- Covers the wiring channel on the outer side of a robot's lower arm, and holds the conduit at both ends of it.
- Datum: the arm's flat outer face; heights along the arm from the shoulder axis.
- Channel: 86 mm wide, 28 deep, from 150 to 620 mm. At its upper end a window, 89 mm wide at the face and from 587 to 653 mm, opens into the hollow arm and leaves room for the upper clamp.
- Arm threads: M6 at ±52 mm from the middle, at 262 and 540 mm; two M4 at +52 mm, at 318 and 342 mm, on bare metal to earth the part.
- Two conduit clamps, 72 × 20 mm at the foot and 56 high, with M5 inserts 56 mm apart; the bore is 28 mm above the foot.
- Lower conduit: parallel to the arm, 20 mm outside its face, at 176 mm.
- Upper conduit: leaves at 45° outward, passing 12 mm outside the face at 617 mm.
- The conduit tugs as the joints move. One per arm, 1,000 a year.

The two conduit directions give this part its side view. One strip of 3 mm S235, 118 mm wide, lies flat on the arm from 242 to 566 mm and turns outward at both ends.

At the bottom, two bends of 60° step it out by 48 mm to a lip parallel to the arm. The clamp hangs on the lip's inner face, and its bore then lies 20 mm off the arm. At the top a single 45° bend makes a flange for the second clamp. Both clamps are thus screwed through the sheet into their own inserts, on the bench, before the cover goes on over the wires.

The flat overlaps the channel by 16 mm on each side, where the four M6 screws sit. Two M4 screws earth the cover.

It is laser cut, bent to 4 mm inside radii, drilled for the clamps and powder coated, with the seats of the two M4 screws masked so that their heads bear on bare metal. The edges are brushed before bending, as wires pass close to them.

The part in build123d (millimetres):

```python
"""Arm cover. x runs across the arm from its middle, y out of it and z up it from the shoulder axis; the arm's outer face is y = 180."""

import math
from collections import namedtuple
from build123d import *

DRAFT = 1.5
STOCK = 3
LEAD_IN = 0.5
OVERRUN = 8  # of a face mill past the face that it cuts
CAP_HEAD = {3: (5.5, 2.5), 4: (7, 3), 5: (8.5, 4), 6: (10, 5), 8: (13, 6), 10: (16, 8), 12: (18, 10), 16: (24, 14)}  # ISO 4762: head, key
CLEARANCE = {3: 3.4, 4: 4.5, 5: 5.5, 6: 6.6, 8: 9, 10: 11, 12: 13.5, 16: 17.5}


def polar(radius, angle, about=(0, 0)):
    return about[0] + radius * math.cos(math.radians(angle)), about[1] + radius * math.sin(math.radians(angle))


def pair(offset, about=(0, 0)):
    return [(about[0] + side * offset[0], about[1] + side * offset[1]) for side in (-1, 1)]


def grown(circles, by):
    return [(x, y, r + by) for x, y, r in circles]


def flipped(spots):
    """Spots or circles of a face, as the face opposite sees them."""
    return [(x, -y, *rest) for x, y, *rest in reversed(spots)]


def top(z, x=0, y=0):
    return Pos(x, y, z)


def bottom(z, x=0, y=0):
    return Pos(x, y, z) * Rot(180, 0, 0)


def left(y, x=0, z=0):
    return Pos(x, y, z) * Rot(-90, 0, 0)


def right(y, x=0, z=0):
    """A face that looks to -y; its own x and y are the link's x and z."""
    return Pos(x, y, z) * Rot(90, 0, 0)


ARM_FACE = 180
ARM_COVER_WIDTH, ARM_COVER_T, ARM_COVER_SPOTS = 118, 3, [(x, z) for x in (-52, 52) for z in (262, 540)]
BOND_SPOTS = [(52, 318), (52, 342)]  # these two screws bear on bare metal and earth the cover
ARM_COVER_SIDE = [(228, 164), (228, 214), (ARM_FACE, 242), (ARM_FACE, 566), (220, 606)]  # y, z of its inner face
BEND_RADIUS = 4
Clamp = namedtuple("Clamp", "bore wide high long spots")
CONDUIT_CLAMP = Clamp(42, 72, 56, 20, pair((28, 0)))


def outline(circles):
    """The face inside a belt drawn round circles; one of radius 0 is a corner."""
    if len(circles) == 1:
        return Face(Wire.make_circle(circles[0][2], Plane((*circles[0][:2], 0))))
    pairs = list(zip(circles, circles[1:] + circles[:1]))
    normals = [math.degrees(math.atan2(b[1] - a[1], b[0] - a[0]) - math.acos((a[2] - b[2]) / math.dist(a[:2], b[:2]))) for a, b in pairs]
    edges = []
    for k, (a, b) in enumerate(pairs):
        start, sweep = normals[k - 1], (normals[k] - normals[k - 1]) % 360
        if a[2]:
            edges.append(Edge.make_three_point_arc(*(polar(a[2], start + sweep * t, a) for t in (0, 0.5, 1))))
        edges.append(Edge.make_line(polar(a[2], normals[k], a), polar(b[2], normals[k], b)))
    return Face(Wire(edges))


def pad(circles, height, edge=0, draft=DRAFT):
    """An outline drawn up (or down) from z = 0, with draft and a rounded far edge."""
    with BuildPart() as part:
        extrude(outline(circles), abs(height), dir=(0, 0, 1), taper=draft)
        if edge:
            fillet(part.faces().sort_by(Axis.Z)[-1].edges(), edge)
    return part.part if height > 0 else part.part.mirror(Plane.XY)


def prism(circles, height):
    return pad(circles, height, draft=0)


def spun(profile):
    """A solid of revolution about z through (radius, z) or (radius, z, fillet)."""
    with BuildPart() as part:
        with BuildSketch(Plane.XZ) as half:
            Polygon(*[p[:2] for p in profile], align=None)
            for r, z, size in (p for p in profile if len(p) == 3):
                fillet(half.vertices().sort_by_distance((r, z, 0))[0], size)
        revolve(axis=Axis.Z)
    return part.part


def rod(d, z0, z1, bore=0):
    return spun([(bore / 2, z0), (d / 2, z0), (d / 2, z1), (bore / 2, z1)])


def cone(d0, d1, z0, z1):
    return spun([(0, z0), (d0 / 2, z0), (d1 / 2, z1), (0, z1)])


def at_spots(spots, shape, face=Location()):
    return [face * Pos(*spot) * shape for spot in spots]


Facing = namedtuple("Facing", "face circles stock band entry", defaults=(STOCK, 0, 0))  # band: width of a ring face; entry: the open side, in degrees
Seat = namedtuple("Seat", "face d depth cored fit", defaults=(0, True))  # cored: the hole that is there before
Holes = namedtuple("Holes", "face spots d depth thread thread_depth sink sink_depth reamed breaks_out", defaults=(0, 0, 0, 0, False, False))  # breaks_out: sideways, short of the jig drill's 118 degree point
BackFace = namedtuple("BackFace", "face d outside depth width")  # the far side of a flange, down to diameter d, with its edge broken
LineBore = namedtuple("LineBore", "face d depth cored")  # bored through the seat before it, in the same set-up
LeadIn = namedtuple("LeadIn", "face d")
EdgeBreak = namedtuple("EdgeBreak", "face circles")  # a chamfer round the outline of a face
KeySeat = namedtuple("KeySeat", "face length width depth")


def drilled(face, spots, size, depth, sink_depth=0):
    return Holes(face, spots, CLEARANCE[size], depth + 1, sink=(CAP_HEAD[size][0] + 1.5) * bool(sink_depth), sink_depth=sink_depth)


def hole_shape(holes):
    steps = [(holes.sink, holes.sink_depth), (holes.thread, holes.thread_depth), (holes.d, holes.depth)]
    profile, z = [(0, 1)], 1
    for d, depth in (step for step in steps if step[0]):
        profile += [(d / 2, z), (d / 2, -depth)]
        z = -depth
    return spun(profile + [(0, z - holes.d / 2 * math.tan(math.radians(31 if holes.breaks_out else 20)))])


def machine(cuts):
    """Takes the machined features off the part that is being built."""
    for cut in cuts:
        if isinstance(cut, Facing):
            tools = [prism(grown(cut.circles, OVERRUN), cut.stock + 1)]
        elif isinstance(cut, Seat):
            r = cut.d / 2
            mouth = [(r, -LEAD_IN), (r + LEAD_IN + 1, 1)] if cut.fit else [(r, 1)]
            tools = [spun([(0, 1), (0, -cut.depth), (r, -cut.depth), *mouth])]
        elif isinstance(cut, LineBore):
            tools = [rod(cut.d, -cut.depth, 1)]
        elif isinstance(cut, LeadIn):
            tools = [cone(cut.d - 2, cut.d + 2 * LEAD_IN + 2, -LEAD_IN - 1, 1)]
        elif isinstance(cut, EdgeBreak):
            reach, high = 3 * LEAD_IN, 4 * LEAD_IN
            tools = [top(-reach) * (prism(grown(cut.circles, reach), high) - pad(grown(cut.circles, reach - LEAD_IN), high, draft=45))]
        elif isinstance(cut, BackFace):
            r, z, low = cut.outside / 2, -cut.depth, -cut.depth - cut.width
            tools = [spun([(cut.d / 2, z), (cut.d / 2, low), (r + OVERRUN, low), (r + OVERRUN, z + OVERRUN + LEAD_IN), (r - LEAD_IN, z)])]
        elif isinstance(cut, KeySeat):
            tools = [prism([(0, way * (cut.length - cut.width) / 2, cut.width / 2) for way in (-1, 1)], -cut.depth)]
        else:
            tools = at_spots(cut.spots, hole_shape(cut))
        add([cut.face * tool for tool in tools], mode=Mode.SUBTRACT)


def bent_strip(side, thickness, width):
    """Sheet bent along a line (y, z), its metal to the right of that line, extruded along x about x = 0."""
    ways = [Vector(b[0] - a[0], b[1] - a[1]).normalized() for a, b in zip(side, side[1:])]
    normals = [Vector(w.Y, -w.X) for w in ways]
    other = [Vector(*p) + (a + b) * (thickness / (1 + a.dot(b))) for p, a, b in zip(side, normals[:1] + normals, normals + normals[-1:])]
    with BuildPart() as part:
        with BuildSketch(Plane.YZ) as section:
            Polygon(*[(p.X, p.Y) for p in other], *side[::-1], align=None)
            for k in range(1, len(side) - 1):
                inner, outer = (side[k], other[k]) if ways[k - 1].cross(ways[k]).Z > 0 else (other[k], side[k])
                fillet(section.vertices().sort_by_distance(Vector(inner))[0], BEND_RADIUS)
                fillet(section.vertices().sort_by_distance(Vector(outer))[0], BEND_RADIUS + thickness)
        extrude(amount=width / 2, both=True)
    return part.part


LOWER_CLAMP = right(ARM_COVER_SIDE[0][0], 0, ARM_COVER_SIDE[0][1] + 12)
UPPER_CLAMP = Pos(0, *ARM_COVER_SIDE[-1]) * Rot(45, 0, 0) * top(0, 0, -12)
ARM_COVER_HOLES = [drilled(left(ARM_FACE + ARM_COVER_T), flipped(spots), size, ARM_COVER_T) for spots, size in ((ARM_COVER_SPOTS, 6), (BOND_SPOTS, 4))]
ARM_COVER_JIG_CUTS = [drilled(seat * bottom(-ARM_COVER_T), CONDUIT_CLAMP.spots, 5, ARM_COVER_T) for seat in (LOWER_CLAMP, UPPER_CLAMP)]

with BuildPart() as cover:
    add(bent_strip(ARM_COVER_SIDE, ARM_COVER_T, ARM_COVER_WIDTH))
    machine(ARM_COVER_HOLES + ARM_COVER_JIG_CUTS)

result = cover.part
```
